For dragging away a dead port vehicle, each end has two points for a tow bar with 50 mm pins that go in sideways. The part is welded to the front face of a 160 mm square tube of S235, with a 6 mm wall, whose corners are rounded to 12 mm. A 6 mm steel floor sheet lies on the tube's top and reaches 130 mm forward of its face. Each point takes 30 kN, up to 30° off straight ahead. It sits low, in spray and dirt. 160 a year are needed.

An upright plate in line with the pull is the simplest answer: S355, 20 mm thick, laser-cut, with no bends.

The hole is 56 mm, to let a 50 mm pin in easily, and its centre lies 110 mm in front of the tube. A radius of 58 mm round it leaves 30 mm of steel, so straight ahead the stress beside the hole is 30 kN / (2 × 30 × 20) = 25 MPa. The angled pull decides the thickness: 15 kN sideways at 110 mm would bend the root alone, of which 134 mm lie on the tube's flat, with about 185 MPa.

The tube's 6 mm face is weaker than the plate. Under a 20 mm plate that is welded to nothing else, it yields at about 1.65 kNm, which the sideways pull alone brings, and the 26 kN straight ahead then overload it by a quarter or more. So a weld to the tube alone isn't enough: the eye's top edge is also welded to the floor sheet, on both sides along its 126 mm, with a throat of 4 mm. The sheet then takes the twist in its own plane, and even the whole 1.65 kNm loads this weld with only 1.65 kNm / (2 × 4 × 126² / 6 mm³) = 78 MPa.

The root runs from the tube's top edge to 66 mm below its middle, which keeps the lower end of the weld on the flat, above the rounded corner. At the top, the last 12 mm stand clear of the tube's other rounded corner. The top edge follows the floor sheet for 126 mm, and the outline then runs straight into the round.

CAD program (FreeCAD, mm):

```python
"""Tow eye, lying flat: x runs forward from the tube's front face, y up from the tube's middle, and z across the plate from its mid-thickness."""

import math
import FreeCAD as App
import Part
from FreeCAD import Vector

END_FRONT = 7400
END_T = 4
BUMPER_X = 7190
BUMPER_SIZE = 160
TOW_T = 20
EDGE_BREAK = 0.3  # every cut, sawn or machined edge is broken so by hand, before coating; it is drawn on the outline, but not on the round hole


def closed(corners):
    """The face inside a ring of corners, each a point or the three points of an arc."""
    edges = []
    for this, following in zip(corners, corners[1:] + corners[:1]):
        if len(this) == 3:
            edges.append(Part.Arc(*this).toShape())
        if (following[0] - this[-1]).Length > 1e-6:
            edges.append(Part.LineSegment(this[-1], following[0]).toShape())
    return Part.Face(Part.Wire(edges))


def belt(circles):
    """The outline that runs anticlockwise round (x, y, radius); a negative radius is a hollow corner."""
    sides = []
    for (x0, y0, r0), (x1, y1, r1) in zip(circles, circles[1:] + circles[:1]):
        sides.append(math.atan2(y1 - y0, x1 - x0) - math.acos((r0 - r1) / math.hypot(x1 - x0, y1 - y0)))
    corners = []
    for k, (x, y, r) in enumerate(circles):
        turn = (sides[k] - sides[k - 1]) % math.tau - math.tau * (r < 0)
        angles = [sides[k - 1] + turn * f for f in ((0, 0.5, 1) if r else (0,))]
        corners.append([Vector(x + r * math.cos(a), y + r * math.sin(a), 0) for a in angles])
    return closed(corners)


def deburred(blank, t, edge_break):
    """A plate of thickness t, with the cut edges of its outline broken on both faces; with no break, the plate as cut."""
    if not edge_break:
        return blank
    edges = [e for e in blank.Edges if len(e.Vertexes) == 2 and abs(abs(e.CenterOfMass.z) - t / 2) < 0.01]
    return blank.makeChamfer(edge_break, edges)


edge_break = EDGE_BREAK

# The root is welded to the tube, and the top edge to the floor sheet, on both sides from x = 0 to reach, with a throat of 4.
reach, top = END_FRONT - END_T - BUMPER_X - BUMPER_SIZE / 2, BUMPER_SIZE / 2
outline = belt([(110, 0, 58), (reach, top, 0), (0, top, 0), (0, -66, 0)])
eye = outline.translated(Vector(0, 0, -TOW_T / 2)).extrude(Vector(0, 0, TOW_T))
eye = eye.cut(Part.makeCylinder(28, TOW_T + 2, Vector(110, 0, -TOW_T / 2 - 1)))

result = deburred(eye, TOW_T, edge_break)
Part.show(result)
```
